- The half of a two-piece track sprocket nearer the motor. It takes the drive and passes it to the track and to the outer half.
- Datum: inner face of its teeth, z outward along the axis; angles from a tooth's centre.
- Drive: steel hexagon, 12.7 mm across flats, entering from the motor's side and ending at z = 15, with an M4 thread in its end.
- Outer half: seats at z = 17, with three 2 mm pegs, 3 mm long, at radius 10.5 and 18, 144 and 252 degrees.
- Track: 8.2 mm pitch, 20 links a turn, hinge knuckles 3.2 mm across, usable from z = 0 to 2.
- Guide horns on the track reach in to radius 19.8 between z = 5.3 and 8.1.
- Torque: 0.6 N m at stall.
- Dry and dusty; 4,000 a year.

Teeth, socket and dish in one piece at 4,000 a year suit a zinc die casting, parted at the tooth ring.

The 20 teeth are 2 mm thick, so the whole tooth stays on the knuckles. Gullets of 1.7 mm radius take the 1.6 mm knuckles, and bevelled tips lead the links on.

From the ring a dish with a wall just under 2 mm narrows toward the seat, passing under the guide horns. Its end wall is 2 mm thick: the hexagon stops against one side and the outer half seats on the other, so one axial screw clamps all three.

The socket is 8.5 mm deep with 1 degree of draft, closing to 12.85 mm across flats at its floor. About 1.4 mm of metal remains outside its corners.

Three tapered holes, 2.2 mm at the seat, take the pegs. The sprue stands on the axis and is drilled away with the 4.5 mm screw hole. The tooth flanks have no draft, which the die must tolerate.

CAD program (FreeCAD, mm):

```python
"""Inner sprocket."""

import FreeCAD as App
import Part
from FreeCAD import Vector
from math import cos, radians, sin, tan

PITCH = 8.2
DRAFT = 1
TEETH, TIP_R, GULLET_R, FLANK = 20, 27.7, 1.7, 40
INNER_TOOTH_T = 2
TIP_BEVEL = 0.5
STEP = 360 / TEETH
PITCH_R = PITCH / 2 / sin(radians(STEP / 2))
BAND_RI, BAND_RO, BAND_H = 19.5, 22.5, 0.6
SEAM = 17
WALL = 2
SOCKET_L = 8.5
DISH = [(17, 4.5), (12, SEAM - WALL), (13, SEAM), (18.7, 5.5)]  # r, z: knee and foot inside, foot and knee outside
SOCKET_BOSS_R, SOCKET_PLAY, PEG_BOSS_R, PEG_BOSS_L = 9, 0.15, 2.6, 6.5
PEG_R = 10.5
PEG_HOLE = 2.2
PEGS = [tooth * STEP for tooth in (1, 8, 14)]  # 7, 6 and 7 teeth apart: the halves fit only with their teeth in line
M4_CLEAR = 4.5
COUPLING_AF = 12.7

ORIGIN, AXIS = Vector(0, 0, 0), Vector(0, 0, 1)


def make_tooth_ring(thickness):
    """Teeth from z = 0 up, with a band of cast studs on their underside."""
    x, y = -GULLET_R * sin(radians(FLANK)), GULLET_R * cos(radians(FLANK))
    start, end = Vector(x, y, 0), Vector(x, -y, 0)
    arc = Part.Arc(start, Vector(-GULLET_R, 0, 0), end).toShape()
    flanks = Part.makePolygon([
        end,
        Vector(x + 3.5, -y - 3.5 * tan(radians(FLANK)), 0),
        Vector(x + 3.5, y + 3.5 * tan(radians(FLANK)), 0),
        start,
    ])
    gullet = Part.Face(Part.Wire([arc] + flanks.Edges)).extrude(Vector(0, 0, thickness))
    gullet.translate(Vector(PITCH_R, 0, 0))
    gullets = [gullet.rotated(ORIGIN, AXIS, (i + 0.5) * STEP) for i in range(TEETH)]
    stud = Part.makeCone(0.4, 0.6, 0.4, Vector((BAND_RI + BAND_RO) / 2, 0, -BAND_H - 0.4))
    studs = [stud.rotated(ORIGIN, AXIS, i * STEP) for i in range(TEETH)]
    profile = [
        (BAND_RI, -BAND_H), (BAND_RO, -BAND_H), (BAND_RO, 0),
        (PITCH_R, 0), (TIP_R, TIP_BEVEL), (TIP_R, thickness - TIP_BEVEL), (PITCH_R, thickness),
        (BAND_RI, thickness), (BAND_RI, -BAND_H),
    ]
    ring = Part.Face(Part.makePolygon([Vector(r, 0, z) for r, z in profile])).revolve(ORIGIN, AXIS, 360)
    # The revolution closes in a gullet, so no tooth tip is split
    return ring.rotated(ORIGIN, AXIS, STEP / 2).cut(gullets).fuse(studs)


def make_profile(points, fillets):
    """Face in the XZ plane through r, z points, with some corners rounded; the first one stays sharp."""
    corners = [Vector(r, 0, z) for r, z in points]
    edges = []
    last = corners[0]
    for i in range(1, len(corners)):
        corner = corners[i]
        radius = fillets.get(points[i])
        if radius is None:
            edges.append(Part.LineSegment(last, corner).toShape())
            last = corner
            continue
        back = (corners[i - 1] - corner).normalize()
        ahead = (corners[(i + 1) % len(corners)] - corner).normalize()
        half_angle = back.getAngle(ahead) / 2
        length = radius / tan(half_angle)
        start, end = corner + back * length, corner + ahead * length
        middle = corner + (back + ahead).normalize() * (radius / sin(half_angle) - radius)
        edges.append(Part.LineSegment(last, start).toShape())
        edges.append(Part.Arc(start, middle, end).toShape())
        last = end
    edges.append(Part.LineSegment(last, corners[0]).toShape())
    return Part.Face(Part.Wire(edges))


floor, root = SEAM - WALL, (BAND_RI + 1.5, INNER_TOOTH_T)

# Dish, narrowing under the guide horns
hub = [(SOCKET_BOSS_R + 0.3, floor), (SOCKET_BOSS_R, floor - SOCKET_L), (0, floor - SOCKET_L), (0, SEAM)]
dish = make_profile(
    [(BAND_RI, 0), *DISH[:2], *hub, *DISH[2:], root, (BAND_RO, INNER_TOOTH_T), (BAND_RO, 0)],
    {DISH[0]: 4, DISH[3]: 4, DISH[1]: 0.6, hub[0]: 0.6, root: 1},
).revolve(ORIGIN, AXIS, 360)
dish = dish.rotated(ORIGIN, AXIS, PEGS[0])  # closes inside a peg boss, so no fillet is split

# Made on the -X side, so that the cones close inside the hub
peg_boss = Part.makeCone(PEG_BOSS_R, PEG_BOSS_R + 0.2, PEG_BOSS_L, Vector(-PEG_R, 0, floor - PEG_BOSS_L))
peg_bosses = [peg_boss.rotated(ORIGIN, AXIS, angle + 180) for angle in PEGS]

# Socket for the coupling's hexagon
socket_r = ((COUPLING_AF + SOCKET_PLAY) / 2 + SOCKET_L * tan(radians(DRAFT))) / cos(radians(30))
socket_top_r = (COUPLING_AF + SOCKET_PLAY) / 2 / cos(radians(30))
bottom, top = [
    [Vector(r * cos(radians(a)), r * sin(radians(a)), z) for a in range(0, 360, 60)]
    for r, z in ((socket_r, floor - SOCKET_L), (socket_top_r, floor))
]
outlines = [bottom[::-1], top]
for i in range(6):
    outlines.append([bottom[i - 1], bottom[i], top[i], top[i - 1]])
socket = Part.makeSolid(Part.makeShell([Part.Face(Part.makePolygon(o + o[:1])) for o in outlines]))

peg_hole = Part.makeCone(
    PEG_HOLE / 2 + 0.15, PEG_HOLE / 2, PEG_BOSS_L + WALL, Vector(-PEG_R, 0, floor - PEG_BOSS_L)
)
peg_holes = [peg_hole.rotated(ORIGIN, AXIS, angle + 180) for angle in PEGS]

half = (
    make_tooth_ring(INNER_TOOTH_T)
    .fuse(dish)
    .fuse(peg_bosses)
    .cut(socket)
    .cut(Part.makeCylinder(M4_CLEAR / 2, SEAM))
    .cut(peg_holes)
    .removeSplitter()
)

result = half
Part.show(result)
```
